- Carries the moving end of an energy chain beside a robot's track carriage.
- Datum: the carriage's edge, on its top face.
- Carriage side: four M10 threads, 20 mm deep, at 20 and 60 mm inside the edge and 48 mm apart along the track.
- Chain side: the chain's end block stands on top, centred 185 mm outside the edge. Its four M6 screws come from above, at 77 and 293 mm from the edge and 24 mm apart along the track.
- Loads, estimated: 200 N downward at the chain's centre, and 50 N m of twist about the arm's length from the free upper run, up to 1,150 mm long.
- It travels with the carriage at 0.6 m/s, in dust and oil mist.
- Needed: 60 a year.

A straight bar laid on the carriage and reaching out under the chain does this job with no weld or bend. I use 80 x 15 mm S235 flat bar, 390 mm long, sawn, drilled and tapped.

Bending is mild: 200 N x 205 mm gives 19 MPa where the first two M10 holes weaken the bar. The twist sets the thickness. At 15 mm the bar turns about 0.0015 rad under 50 N m, so the far end of the chain's free run drops less than 2 mm.

Fifteen millimetres also gives the chain's M6 screws a full thread, tapped through. The width leaves 16 mm of metal beside the M10 hole centres. All the bar's outside edges, those of the sawn ends too, are broken by 0.4 mm by hand, as the piece is too long to tumble, and it is painted.

CAD program (CadQuery, mm):

```python
"""Chain arm.

The origin is the middle of the bar's underside, 115 outside the carriage's edge; x runs outward along the bar, z up.
CHAIN_X, CHAIN_Y and CHAIN_ARM_FACE are counted from the robot's first axis, level with the carriage's top; the carriage's edge lies at y = 545 there.
"""

import cadquery as cq

CLEAR = {3: 3.4, 4: 4.5, 5: 5.5, 6: 6.6, 8: 9, 10: 11, 12: 13.5, 16: 17.5, 20: 22}  # ISO 273
EDGE = 0.4


def grid(xs, ys):
    return [(x, y) for x in xs for y in ys]


def both(v, centre=0):
    return centre - v, centre + v


CHAIN_X = 440
CHAIN_Y = 730
CHAIN_END_HOLES = grid(both(108), both(12))
CHAIN_ARM, CHAIN_ARM_FACE = (390, 80, 15), (CHAIN_X, 660)
CHAIN_HEAD = (CHAIN_Y - CHAIN_ARM_FACE[1], 0, CHAIN_ARM[2])
CHAIN_ARM_HOLES = grid((-175, -135), both(24))

arm = (
    cq.Workplane("XY")
    .box(*CHAIN_ARM, centered=(True, True, False))
    .edges()
    .chamfer(EDGE)
    .copyWorkplane(cq.Workplane("XY", origin=(0, 0, CHAIN_ARM[2])))
    .pushPoints(CHAIN_ARM_HOLES)
    .hole(CLEAR[10])
    .copyWorkplane(cq.Workplane("XY", origin=CHAIN_HEAD))
    .pushPoints(CHAIN_END_HOLES)
    .hole(6)
)

result = arm
```
